Each arm of a cargo drone plugs into a slit sleeve held by two blocks in the frame. This is the block nearer the arm's mouth. Datum: the arm's axis, with y up and x across.

- Sleeve: 84.96 outside, slit 7 wide at the bottom. It must close on the arm without play and be released from above; a key reaches down through the deck at x = 49.
- Deck underside at y = 59: M5 screws at x = ±26, 6 mm dowels at ±13.
- Base plate top at y = -83: M5 screws at ±10, and an M6 from the landing gear at -26.
- A 6 mm peg must stand up through the sleeve's slit to y = -37.7, to key the arm.
- Along the arm there is 96 mm of room.
- Full thrust: 9.7 kN upward in the bore, and up to 3 kN along the arm into the deck.
- 240 a year, in salt air.

With 9.7 kN in the bore and threads on two edges, I want a strong plate and not a casting. It is milled from 7075-T7351, 16 mm thick, which leaves room round an M6 thread in the edge. The stronger T6 is wrong for salt air: dowels and peg, pressed in with 0.02 mm of interference, keep about 170 MPa of tension across the plate's thickness, where T6 can crack from about 50 MPa. T7351 stands about 300 MPa there; it is a little weaker and yields at about 390 MPa, but even if all of the 9.7 kN runs past the bore to the foot, the 7.5 mm wall beside the bore bears a mean of only 9,700 / (2 × 7.5 × 16) = 40 MPa.

The 85 mm bore is slit on one side only, 3 mm wide. An M6 screw at x = 49 draws the slit shut; its head sits on a step at y = 36, in line with the key hole. The thread lies below the slit, so the screw pulls the two lips together.

Two reamed holes in the top, 9 mm deep, take the deck's dowels. The 3 kN along the arm then doesn't rely on friction: in the block it is 3,000 / (2 × 6 × 9) = 28 MPa.

A 40 x 18 window lightens the foot and leaves an 11 mm sole for the base plate's screws. The peg is pressed in from below, through the sole and window, into the web under the bore.

CAD program (OpenSCAD, mm):

```openscad
/*
Outer block, of 7075-T7351 plate: in salt air T6 can crack round the pressed dowels and key. The key is pressed in from below, through the sole.
*/

$fn = 96;
eps = 0.01;

ARM_Z = 715;  // arm axes above the floor
CLEAR = [[3, 3.4], [4, 4.5], [5, 5.5], [6, 6.6]];  // clearance holes
PITCH = [[3, 0.5], [4, 0.7], [5, 0.8], [6, 1], [8, 1.25]];
LEAD_IN = 0.5;
DOWEL_PRESS = 0.02;
BELLY_Z = 625;
HULL_H = 152;
HULL_WALL = 3;
PLATE_T = 4;
DECK_T = 3;
PLATE_Z = BELLY_Z + HULL_WALL;
FLOOR_Z = PLATE_Z + PLATE_T;
RIM_Z = BELLY_Z + HULL_H;
FRAME_H = RIM_Z - DECK_T - FLOOR_Z;
SOCKET_D = 85;
// each block is slit on its outboard side and drawn shut by an M6
PINCH_X = 49;
PINCH_EAR = 57;
PINCH_SEAT = 36;
PINCH_WALL = 33;
PINCH_SLIT = 3;
PINCH_TAP = [17, 21];
KEY_D = 6;
OUTER_T = 16;
BLOCK_W = 100;
BLOCK_FOOT = 72;
BLOCK_WAIST = 40;
// off the middle: the deck's and the skids' screws, the base plate's
BLOCK_SCREW = 26;
SOLE_SCREW = 10;
BLOCK_DOWEL = [6, 12];
BLOCK_DOWEL_DEEP = 9;
OUTER_DOWEL = [13, 0];  // off the block's middle, across and along the arm
BLOCK_WINDOW = [-63, 40, 18];  // lightening window: height, width, depth
BLOCK_TAP = [14, 18];  // depth of thread and of drill

BLOCK_TOP = FLOOR_Z + FRAME_H - ARM_Z;
BLOCK_BOTTOM = FLOOR_Z - ARM_Z;
SOLE_T = BLOCK_WINDOW[0] - BLOCK_WINDOW[2] / 2 - BLOCK_BOTTOM;
CORNER_R = 10.5;
WINDOW_R = 6.5;

function unit(v) = v / norm(v);

// Arc of radius r in the corner c between its neighbours p and n.
function corner(p, c, n, r, steps = 24) =
    let (u = unit(p - c), v = unit(n - c),
         half = acos(u * v) / 2,
         inward = unit(u + v),
         centre = c + inward * r / sin(half),
         middle = atan2(-inward[1], -inward[0]),
         turn = -sign(cross(u, v)) * (90 - half))
    [for (i = [0 : steps])
        let (a = middle + turn * (2 * i / steps - 1))
        centre + r * [cos(a), sin(a)]];

// Polygon of [x, y, corner radius] points.
module rounded_polygon(points) {
    count = len(points);
    xy = [for (p = points) [p[0], p[1]]];
    polygon([for (i = [0 : count - 1])
        each points[i][2] == 0
            ? [xy[i]]
            : corner(xy[(i + count - 1) % count], xy[i], xy[(i + 1) % count], points[i][2])]);
}

// Turns z outward from the block's top (way = 1) or bottom (way = -1).
module facing(point, way) {
    translate(point) rotate([-90 * way, 0, 0]) children();
}

// A plain hole down from z = 0.
module hole(r, depth) {
    translate([0, 0, -depth]) cylinder(r = r, h = depth + eps);
}

// What a tap and its drill take out below z = 0.
module blind_thread(d, length, depth) {
    core = (d - lookup(d, PITCH)) / 2;
    rotate_extrude()
        polygon([[0, eps], [d / 2, eps], [d / 2, -length],
                 [core, -length], [core, -depth], [0, -depth]]);
}

// The ear for the pinch screw lies toward +x.
module block_outline() {
    rounded_polygon([
        [BLOCK_FOOT / 2, BLOCK_BOTTOM, 0],
        [BLOCK_FOOT / 2, -BLOCK_WAIST - 20, CORNER_R],
        [PINCH_EAR, -PINCH_TAP[1] - 5, CORNER_R],
        [PINCH_EAR, PINCH_SEAT, 0],
        [PINCH_WALL, PINCH_SEAT, CORNER_R],
        [PINCH_WALL, BLOCK_TOP, 0],
        [-BLOCK_FOOT / 2, BLOCK_TOP, 0],
        [-BLOCK_W / 2, BLOCK_WAIST, CORNER_R],
        [-BLOCK_W / 2, -BLOCK_WAIST, CORNER_R],
        [-BLOCK_FOOT / 2, -BLOCK_WAIST - 20, CORNER_R],
        [-BLOCK_FOOT / 2, BLOCK_BOTTOM, 0]
    ]);
}

module block_window() {
    translate([0, BLOCK_WINDOW[0]])
        offset(r = WINDOW_R)
            square([BLOCK_WINDOW[1] - 2 * WINDOW_R, BLOCK_WINDOW[2] - 2 * WINDOW_R], center = true);
}

// Bore for the arm's socket, with a lead-in at both ends.
module socket_bore(thick) {
    r = SOCKET_D / 2;
    rotate_extrude($fn = 240)
        polygon([[0, -eps], [r + LEAD_IN + eps, -eps], [r, LEAD_IN],
                 [r, thick - LEAD_IN], [r + LEAD_IN + eps, thick + eps], [0, thick + eps]]);
}

module socket_block(thick) {
    difference() {
        linear_extrude(thick) block_outline();
        translate([0, 0, -eps]) linear_extrude(thick + 2 * eps) block_window();
        socket_bore(thick);

        for (way = [-1, 1]) {
            facing([way * BLOCK_SCREW, BLOCK_TOP, thick / 2], 1)
                blind_thread(5, BLOCK_TAP[0], BLOCK_TAP[1]);
            facing([way * BLOCK_SCREW, BLOCK_BOTTOM, thick / 2], -1)
                blind_thread(6, BLOCK_TAP[0], BLOCK_TAP[1]);
            facing([way * SOLE_SCREW, BLOCK_BOTTOM, thick / 2], -1)
                hole(5 / 2, SOLE_T + eps);
            facing([way * OUTER_DOWEL[0], BLOCK_TOP, thick / 2 + way * OUTER_DOWEL[1]], 1)
                hole((BLOCK_DOWEL[0] - DOWEL_PRESS) / 2, BLOCK_DOWEL_DEEP);
        }

        facing([PINCH_X, 0, thick / 2], 1) {
            cylinder(d = lookup(6, CLEAR), h = PINCH_SEAT + eps);
            blind_thread(6, PINCH_TAP[0], PINCH_TAP[1]);
        }
        translate([0, -PINCH_SLIT / 2, -eps])
            cube([PINCH_EAR + eps, PINCH_SLIT, thick + 2 * eps]);
    }
}

difference() {
    socket_block(OUTER_T);
    facing([0, BLOCK_BOTTOM, OUTER_T / 2], -1) {
        hole((KEY_D - DOWEL_PRESS) / 2, -BLOCK_BOTTOM);
        hole(lookup(KEY_D, CLEAR) / 2, SOLE_T + eps);
    }
}
```
